We need the ring that seals a turning, rising valve stem. The stem is 11.5 mm in diameter, turns at up to 61 rpm and travels 7.6 mm.

Heights are from the ledge in the valve's neck. The neck bore is 17.0 at the ledge and opens by 0.6° a side going up. A stop ring on the ledge has a 45° funnel, 11.8 in diameter at 1.5 and 16 at 3.6. From above, a follower presses down with its flat face at 6.2; its 45° nose reaches 0.7 lower, 13.9 in diameter at the face and 12.5 at the tip. A nut tightened to 0.6 N m loads the follower and can be retightened.

The ring meets HF, HCl, sulphuric acid and pure water, 12.4 bar from −17 to 21 °C, falling to 3.4 bar at 148 °C. No filler or pigment is allowed. 3,000 a year.

The acids at 148 °C and the ban on fillers lead to natural PFA, and a plain ring at this volume is injection moulded.

The ring has to seal on two faces, stem and neck, from one axial push. Its underside is a 45° cone that starts at 12.4 mm and fits the stop's funnel, so the push wedges the lower end inward onto the stem. The top has a countersink of about 45°, 13.9 mm wide, for the follower's nose, which spreads the upper end against the neck.

It starts with a light fit: the bore is 11.44 on the 11.5 stem, and the outer band is 0.06 larger than the neck and follows its taper. The ring is 4.4 mm high and nearly fills the space between funnel and follower, so PFA that creeps has little room to escape and retightening presses it back onto both faces.

The part in build123d (millimetres):

```python
"""Lower packing. Shut in between stem, neck, stop and follower.

LEDGE, PACKING_TOP, PACKING_Z and the z of gland_d are heights from the valve's port axis.
The ring itself is drawn upward from its foot, which lies 1.8 above the ledge.
"""

from math import radians, tan
from build123d import *

BORE_DRAFT = 0.6
LEDGE = 35
GLAND_D = 17
STEM_D = 11.5
RING_BORE = 11.8
STOP_FOOT = 1.5
NOSE_D = 12.4
PACKING_TOP = 41.2
SQUEEZE = 0.06
PACKING_Z = LEDGE + STOP_FOOT + (NOSE_D - RING_BORE) / 2


def widened(d, length, angle):
    """The diameter of a cone of that half angle, length further on."""
    return d + 2 * length * tan(radians(angle))


def revolved(*outline):
    """A round body from its outline of (diameter, z)."""
    with BuildPart() as body:
        with BuildSketch(Plane.XZ):
            Polygon(*[(d / 2, z) for d, z in outline], align=None)
        revolve(axis=Axis.Z)
    return body.part


def gland_d(z):
    return widened(GLAND_D, z - LEDGE, BORE_DRAFT)


high, cone = PACKING_TOP - PACKING_Z, (GLAND_D + 2 * SQUEEZE - NOSE_D) / 2
band = [(gland_d(PACKING_Z + z) + SQUEEZE, z) for z in (cone, high)]

result = revolved((STEM_D - SQUEEZE, 0), (NOSE_D, 0), *band, (STEM_D + 2.4, high), (STEM_D - SQUEEZE, high - 1.2))
```
